A robot's screen head sits on a slim post that bends forward at the top. Two upright bars carry the post. This part continues the left bar round the bend and holds the head's left side.

Datum: the knee, where the post's upright rear face meets the sloping face under the head, which rises forward at 50° to the floor.

- Covers 2 mm thick close the post front and rear; it is 26 deep over them. The front cover closes the neck's end 190 up the slope.
- The bar is 15 wide and 22 deep, flush with the post's left side, and ends 11 below the knee. It offers an M6 screw 61 below the knee and a hole for a 6 mm pin 26 below.
- Head: two M6 screws, 80 and 170 up the slope, 12.5 in from the left side, reaching 11 in.
- Covers: one M3 screw 42 up the upper face, one 150 up the lower face, both 9 in from the left side and reaching 6 in.
- Cables need the post's middle 100 mm.
- Load: 50 N at the head's top, 222 above the knee.
- 60 a year.

Bending a bar this thick would leave the angle and the holes uncertain. Instead the side view is milled from 6061 plate in two set-ups, with the 50° slope cut in. The threads in its edges are tapped in a jig.

The body is 25 wide and 22 deep, which fills the space between the covers and leaves 106 for cables beside its twin. Below the knee it thins to a 10 mm lap, 63 long, on the bar's inner side. One M6 screw clamps the lap and a pressed pin sets its place. The pin alone doesn't fix the angle: the screw's 6.6 hole in the bar, 35 below the pin, lets the neck turn 0.3 / 35 = 0.5° each way, or 2 mm at the head's top. So the rear faces of lap and bar are laid on a flat plate while the screw is tightened, and its grip then holds the angle.

At the pin, 50 N × 248 mm = 12.4 N·m gives about 16 MPa in the lap. The screw must hold 12.4 N·m / 35 mm = 354 N by friction; tightened to 6 kN, it grips with about 900 N at a friction of 0.15. The head's threads are 13 deep, and their drill points stop 3.5 short of the far face.

The part in OpenSCAD (millimetres):

```openscad
/*
Left post neck.

The origin is on the knee, at the neck's inner side: x runs up the slope, y out of the upper face, z to the robot's right.
POST_Y, KNEE_Z and RAIL_Z are places on the robot, from the floor under its drive axle.
*/

$fn = 96;
eps = 0.01;

POST_W = 156;
POST_D = 26;
POST_Y = -340;
COVER_T = 2;
COVER_R = 5;
KNEE_Z = 918;
TILT = 50;
NECK_L = 190;
RAIL_W = 15;
RAIL_Z = 626;
RAIL_L = 562;
RAIL_SCREW = 231;
COVER_SCREW_X = 69;
NECK_SCREW = 42;
RAIL_DOWEL = 266;
FRONT_NECK_SCREW = 150;
CHEEK_T = 25;
LAP_L = 63;
LAP_GAP = 0.2;
DOWEL_D = 6;
RAIL_Y = POST_Y + POST_D / 2;
CHEEK_X = POST_W / 2 - CHEEK_T;
LAP_T = CHEEK_T - RAIL_W;
PITCH = [[3, 0.5], [6, 1.0]];
LEAD_IN = 0.4;
NECK_THREAD = 13;
COVER_THREAD = 8;

HEAD_BOLTS_S = [80, 170];  // along the neck

shoulder = RAIL_Z + RAIL_L / 2 + LAP_GAP;
low = shoulder - LAP_L;

// The point s up the neck from its knee, depth under its outer face.
function on_neck(s, depth = 0) = [
    POST_Y + s * cos(TILT) + depth * sin(TILT),
    KNEE_Z + s * sin(TILT) - depth * cos(TILT)
];

// y and z of the knee and of the neck's end, depth under the outer face.
function knee_line(depth, s) = [
    [POST_Y + depth, KNEE_Z - depth * tan((90 - TILT) / 2)],
    on_neck(s, depth)
];

// The tap drill runs three pitches and a little past the thread.
function drill_depth(size, depth) = depth + ceil(3 * lookup(size, PITCH) + 0.1);

function unit(v) = v / norm(v);

// The arc that rounds corner p between its neighbours.
function corner_arc(before, p, after, r, steps = 24) =
    let (
        a = unit(before - p),
        b = unit(after - p),
        half = acos(a * b) / 2,
        centre = p + unit(a + b) * r / sin(half),
        start = p + a * r / tan(half) - centre,
        from = atan2(start[1], start[0]),
        turn = sign(a[1] * b[0] - a[0] * b[1]) * (180 - 2 * half)
    )
    [for (i = [0:steps])
        let (angle = from + turn * i / steps)
        centre + r * [cos(angle), sin(angle)]];

module rounded_polygon(corners, radii) {
    n = len(corners);
    polygon([
        for (i = [0:n - 1])
            each corner_arc(corners[(i + n - 1) % n], corners[i], corners[(i + 1) % n], radii[i])
    ]);
}

// Blind thread, with the tap drill's run-out and point; z points out of the work.
module tapped(size, depth) {
    core = (size - lookup(size, PITCH)) / 2;
    deep = drill_depth(size, depth);
    rotate_extrude()
        polygon([
            [0, eps],
            [size / 2, eps],
            [size / 2, -depth],
            [core, -depth],
            [core, -deep],
            [0, -deep - core / tan(59)]
        ]);
}

module lead_in(d) {
    translate([0, 0, -LEAD_IN])
        cylinder(h = LEAD_IN + eps, r1 = d / 2, r2 = d / 2 + LEAD_IN + eps);
}

module lap_bore(d) {
    translate([0, 0, -LAP_T - eps])
        cylinder(h = LAP_T + 2 * eps, d = d);
}

// A plate of the post's side view, half-lapped to the rail.
module cheek(corners, radii) {
    rotate(-TILT)
        translate([-POST_Y, -KNEE_Z, 0])
            difference() {
                linear_extrude(CHEEK_T)
                    rounded_polygon(corners, radii);

                translate([RAIL_Y - 2 * POST_D, shoulder - 2 * LAP_L, LAP_T])
                    cube([4 * POST_D, 2 * LAP_L, RAIL_W + eps]);

                translate([RAIL_Y, RAIL_Z + RAIL_SCREW, LAP_T])
                    lap_bore(6);
                translate([RAIL_Y, RAIL_Z + RAIL_DOWEL, LAP_T]) {
                    lap_bore(DOWEL_D - 0.02);
                    lead_in(DOWEL_D - 0.02);
                }
            }
}

module right_post_neck() {
    outer = knee_line(COVER_T, NECK_L - 0.4);
    inner = knee_line(POST_D - COVER_T, NECK_L - 0.4);
    corners = [
        [outer[0][0], low], [inner[0][0], low],
        inner[0], inner[1],
        outer[1], outer[0]
    ];

    difference() {
        cheek(corners, [4, 4, COVER_R + COVER_T, COVER_R, 1, COVER_R]);

        // cover screws
        translate([NECK_SCREW, -COVER_T, COVER_SCREW_X - CHEEK_X])
            rotate([-90, 0, 0])
                tapped(3, COVER_THREAD);
        translate([FRONT_NECK_SCREW, COVER_T - POST_D, COVER_SCREW_X - CHEEK_X])
            rotate([90, 0, 0])
                tapped(3, COVER_THREAD);

        // head bolts
        for (s = HEAD_BOLTS_S)
            translate([s, -COVER_T, CHEEK_T / 2])
                rotate([-90, 0, 0])
                    tapped(6, NECK_THREAD);
    }
}

mirror([0, 0, 1])
    right_post_neck();
```
